This part is a clean, light background under a transparent wafer with dark metal patterns. Without it, the user would look through the dies to the bench.

Take the top of the shipper's four support ridges as zero. They run from radius 94 to 110 mm; the floor inside them is 0.7 mm lower. Wafer tape is stretched 0.37 mm above zero, and the part must not push it up. A ring of 225 mm bore surrounds the space.

The wafer can lie anywhere within 55 mm of the centre. The part is laid in by hand, loose, and must still cover that circle if it slides against the ring. It must shed no fibres and is thrown away after one use. Yearly need: 10,000.

The liner is a plain disc, 200 mm across and 0.15 mm thick. On the ridges it leaves about 0.2 mm below the tape, so it doesn't lift the wafer.

In the 225 mm bore it can slide 12.5 mm from the centre. Its nearest edge is then still 87.5 mm out, well beyond the 55 mm circle, so it needs no locating features. A round outline also means that it can be laid in at any angle.

The material is white spunbonded polypropylene cleanroom sheet. Its continuous filaments shed far less than paper, and it is cheap enough to use once.

It is cut from the roll with a steel-rule die. One closed curve without holes or slits leaves the least cut edge to shed particles.

The model, in CadQuery:

```python
"""Liner."""

import cadquery as cq

LINER_D = 200
LINER_T = 0.15

result = cq.Workplane("XY").circle(LINER_D / 2).extrude(LINER_T)
```
